This piece seals the power receptacle of a servo motor to the motor's casing. Datum: centre of the opening.

- Casing: a milled flat 38 × 37 mm with a 27 mm opening and four M3 threads on a 27 mm square.
- Receptacle: rigid flange 34.9 mm square with 4 mm corners, four M3 screws; its body passes through the opening, 24.6 mm across.
- Must keep out jets of water, oil and coolant (IP65), at up to about 100 °C.
- Takes up small unevenness of a painted edge and a cast flange.
- May be replaced when the receptacle is opened. 20,000 a year.

A flat gasket suits two flat faces held by four screws, and a steel-rule die cuts it from sheet in one stroke. Nitrile rubber stands the oil; 100 °C is near its limit, so it is renewed whenever the joint is opened.

The sheet is 1 mm thick and works at 0.8, a squeeze of 20 %, which follows small unevenness. At 36.6 mm square it shows 0.85 mm all round the receptacle, so a fitter sees that it lies straight, and it still stays on the 37 mm flat. The middle hole matches the 27 mm opening. With 3.4 mm screw holes, 3.9 mm of rubber remains between each screw and the opening, a closed band round the leads.

CAD program (FreeCAD, mm):

```python
"""Power gasket."""

import math

import FreeCAD as App
import Part
from FreeCAD import Vector

PAD_HOLE = 27
POWER_SCREWS = 27
GASKET_W = 36.6
GASKET_R = 4
GASKET_T = 1
CLEARANCE = {2: 2.2, 2.5: 2.7, 3: 3.4, 4: 4.5}


def polar(r, angle):
    return Vector(r * math.cos(math.radians(angle)), r * math.sin(math.radians(angle)), 0)


def circle_of(r, count, first=0):
    return [polar(r, first + 360 * k / count) for k in range(count)]


def square_of(side):
    return circle_of(side / math.sqrt(2), 4, 45)


gasket = Part.makeBox(GASKET_W, GASKET_W, GASKET_T, Vector(-GASKET_W / 2, -GASKET_W / 2, 0))
corners = [e for e in gasket.Edges if abs(e.Length - GASKET_T) < 1e-6]
gasket = gasket.makeFillet(GASKET_R, corners)

holes = [Part.makeCylinder(PAD_HOLE / 2, GASKET_T)]
for p in square_of(POWER_SCREWS):
    holes.append(Part.makeCylinder(CLEARANCE[3] / 2, GASKET_T, p))
gasket = gasket.cut(holes)

result = gasket
Part.show(result)
```
